Four of these hold the two camera rails under a drone, two to a rail, 100 mm apart.
- Datum: the belly's underside. The rail is a 10 mm aluminium tube with a 0.8 mm wall, its axis 19.4 mm below and parallel to the belly.
- Two M3 screws come down through the belly, 3.5 mm inboard and 9.5 mm outboard of the rail's axis, and reach 5.3 mm below it.
- The rail must be held against sliding and turning, without marking, and be releasable from below.
- One flat side, square to the rail, stops a rubber bush that carries the camera.
- Load: a quarter of a 5 kg camera, so 12 N in hover and about 37 N in a hard landing.
- Outdoor use. Number a year: 400.

The load is small, so the screws set the size. A plate of 6061, 7 mm thick, leaves 2 mm beside an M3 thread, and one profile can be milled with the bore in the same setting.

The bore is 10.1 mm. A 1.5 mm slit runs from it to the outboard edge, and a screw from below closes the jaw. The jaw bends at the 2.95 mm wall inboard of the bore, so it grips the tube mostly from above and below, not evenly. Too much force would mark the thin tube or press it out of round: the screw is tightened only until the rail can't be slid or turned by hand, and a nylon locking patch on its thread keeps it there.

The outboard hole does two jobs. Above the slit it is tapped right up to the belly. The belly's screw enters from the top and the pinch screw from below, and they don't meet: a 16 mm pinch screw ends 11.4 mm under the belly, and the other reaches only 5.3 mm. The inboard hole lies above the bore, so it is blind, with 7 mm of thread.

The lower inboard corner is rounded at 8 mm, about the rail's axis. The flat side stops the bush.

The part in FreeCAD (millimetres):

```python
"""Rail clamp. The origin is on the rail's axis, in one flat side: x points outboard, y up to the belly (at 19.4), z along the rail."""

import math

import FreeCAD as App
import Part
from FreeCAD import Vector

ARM_Z = 393                                    # height above the ground from which HULL's heights are measured
M3_CLEAR = 3.4
SHEET_T = 0.6
HULL = ((0, 73), (50, 67), (85, 54), (105, 41), (122, 20), (128, -4), (123, -35), (111, -66), (96, -93))
BELLY_Z = ARM_Z + HULL[-1][1] - SHEET_T
PINCH_PLAY = 0.1
SLIT = 1.5
RAIL_Z = 280
RAIL_D = 10
CLAMP_T, CLAMP_SIDES, CLAMP_HOLES, CLAMP_TAP = 7, (-8, 14), (-3.5, 9.5), 7
UP = Vector(0, 1, 0)
DOWN = Vector(0, -1, 0)


def clamp_outline():
    left, right = CLAMP_SIDES
    top = BELLY_Z - RAIL_Z
    r = 1
    c = math.sqrt(0.5)
    edges = [
        Part.Arc(Vector(left, 0, 0), Vector(left * c, left * c, 0), Vector(0, left, 0)).toShape(),
        Part.LineSegment(Vector(0, left, 0), Vector(right - r, left, 0)).toShape(),
        Part.Arc(Vector(right - r, left, 0),
                 Vector(right - r + r * c, left + r - r * c, 0),
                 Vector(right, left + r, 0)).toShape(),
        Part.LineSegment(Vector(right, left + r, 0), Vector(right, top, 0)).toShape(),
        Part.LineSegment(Vector(right, top, 0), Vector(left, top, 0)).toShape(),
        Part.LineSegment(Vector(left, top, 0), Vector(left, 0, 0)).toShape(),
    ]
    return Part.Face(Part.Wire(edges))


left, right = CLAMP_SIDES
top = BELLY_Z - RAIL_Z
clamp = clamp_outline().extrude(Vector(0, 0, CLAMP_T))
clamp = clamp.cut(Part.makeCylinder((RAIL_D + PINCH_PLAY) / 2, CLAMP_T))
clamp = clamp.cut(Part.makeBox(right, SLIT, CLAMP_T, Vector(0, -SLIT / 2, 0)))

tap = Vector(CLAMP_HOLES[0], top, CLAMP_T / 2)          # M3, blind
clamp = clamp.cut(Part.makeCylinder(1.5, CLAMP_TAP, tap, DOWN))
clamp = clamp.cut(Part.makeCylinder(1.25, CLAMP_TAP + 2, tap, DOWN))

pinch = Vector(CLAMP_HOLES[1], 0, CLAMP_T / 2)          # M3 above the slit, clear below
clamp = clamp.cut(Part.makeCylinder(1.5, top, pinch, UP))
clamp = clamp.cut(Part.makeCylinder(M3_CLEAR / 2, -left, pinch, DOWN))

result = clamp.removeSplitter()
Part.show(result)
```
